The front end of a tubular tail boom, 57.6 mm in bore, has to be closed, and must hold the electrical plug for the tail's servo. The plug's body is 12 mm in diameter. When the boom is pushed home it stops against a ring with a 50 mm opening, and the mating socket, also 12 mm, is then screwed on by hand through that opening. Behind the cap, M6 bolts cross the boom upright through its centre line, and the lead must run past them. Six a year.

The plug can't sit in the middle, because its lead would run into the bolts. It can't sit far out either, because the ring would cover it. At 16 mm to the side, the hole's edge is 9.9 mm from the centre line, well clear of a 3 mm bolt radius. The socket's outer edge reaches 22 mm, inside the ring's 25.

The cap itself is a plain disc of 6 mm plywood, 57.4 mm across, which leaves a glue line in the bore. That thickness holds the plug's body straight while the socket is screwed on, and gives the edge enough bond for the push.

One 12.2 mm hole is the only feature, so laser cutting finishes the piece.

The model, in build123d:

```python
"""Boom cap."""

from build123d import *

GLUE = 0.2
THICK_PLY = 6
PLUG_D = 12
BOOM_D = 60
BOOM_WALL = 1.2
TAIL_PLUG_Y = 16
BOOM_BORE = BOOM_D - 2 * BOOM_WALL
d = BOOM_BORE - GLUE
thickness = THICK_PLY

with BuildPart() as disc:
    with BuildSketch():
        Circle(d / 2)
        with Locations((TAIL_PLUG_Y, 0)):
            Circle((PLUG_D + GLUE) / 2, mode=Mode.SUBTRACT)
    extrude(amount=thickness / 2, both=True)

result = disc.part
```
